Where a rover's fixed axle leaves its wheel hub, a rubber lip seal keeps abrasive dust out. This part gives the lip its running surface and passes the axle nut's clamp force from bearing to swing arm.

Positions run outboard from the arm's face, at 0:
- Axle: 24.98 mm in diameter; the part must slide on by hand.
- Arm: aluminium 6061-T6, a flat boss 46 mm across with a 25 mm bore, its edge broken by 0.5 mm, and a keyway 8 mm wide.
- Seal: for a 30 mm shaft, at 4.5 to 11.5. It turns with the wheel, at up to 245 rpm.
- Bearing: its 25 mm inner ring starts at 13 and is clamped by this part.
- The turning hub cover starts at 4, with a 42 mm bore and a 52 mm boss.
- Clamp force: 20 kN.

Make 160 a year.

Dust caught under the lip would wear a groove in soft metal. The sleeve is therefore turned from 420 stainless steel, then hardened, and ground where the lip runs.

Its bore is 25.04 mm, which slides on the axle. The 30 mm running surface reaches to 13, where the end face clamps the bearing's inner ring.

At the arm it widens to a 44 mm flange, 3 mm thick. That spreads the clamp force over about 930 mm² of aluminium: 20,000/930 = 21.5 MPa. A plain 30 mm sleeve would press with more than 100 MPa.

The flange has a second job. It covers the mouth of the cover's 42 mm bore and leaves a gap of 1 mm, so coarse grit has to turn a corner before it reaches the seal. Small chamfers at both ends of the bore help it onto the axle.

The part in FreeCAD (millimetres):

```python
"""Seal sleeve. Its flange spreads the axle nut's 20 kN over the arm, at 21.5 MPa, and shields the seal from sand."""

import FreeCAD as App
import Part
from FreeCAD import Vector

SEAL_BOSS_Z = 4
MAIN_BEARING_Z = 13
AXLE_D = 25
SLIP = 0.04


def broken(profile):
    """A turned profile of (diameter, z) or (diameter, z, chamfer), as points (radius, 0, z) with its chamfers cut."""
    corners, points = [Vector(p[0] / 2, 0, p[1]) for p in profile], []
    for k, (corner, given) in enumerate(zip(corners, profile)):
        near = (corners[k - 1], corners[(k + 1) % len(corners)])
        points += [corner + (n - corner).normalize() * given[2] for n in near] if len(given) > 2 else [corner]
    return points


def spin(profile):
    points = broken(profile)
    face = Part.Face(Part.makePolygon(points + points[:1]))
    return face.revolve(Vector(0, 0, 0), Vector(0, 0, 1), 360)


SLEEVE_D = 30
SLEEVE_BORE, SLEEVE_FLANGE_D, SLEEVE_FLANGE_T = AXLE_D + SLIP, 44, SEAL_BOSS_Z - 1
SEAL_SLEEVE = [
    (SLEEVE_BORE, 0, 0.3), (SLEEVE_FLANGE_D, 0, 0.3), (SLEEVE_FLANGE_D, SLEEVE_FLANGE_T, 0.3), (SLEEVE_D, SLEEVE_FLANGE_T), (SLEEVE_D, MAIN_BEARING_Z, 0.5), (SLEEVE_BORE, MAIN_BEARING_Z, 0.3),
]

result = spin(SEAL_SLEEVE)
Part.show(result)
```
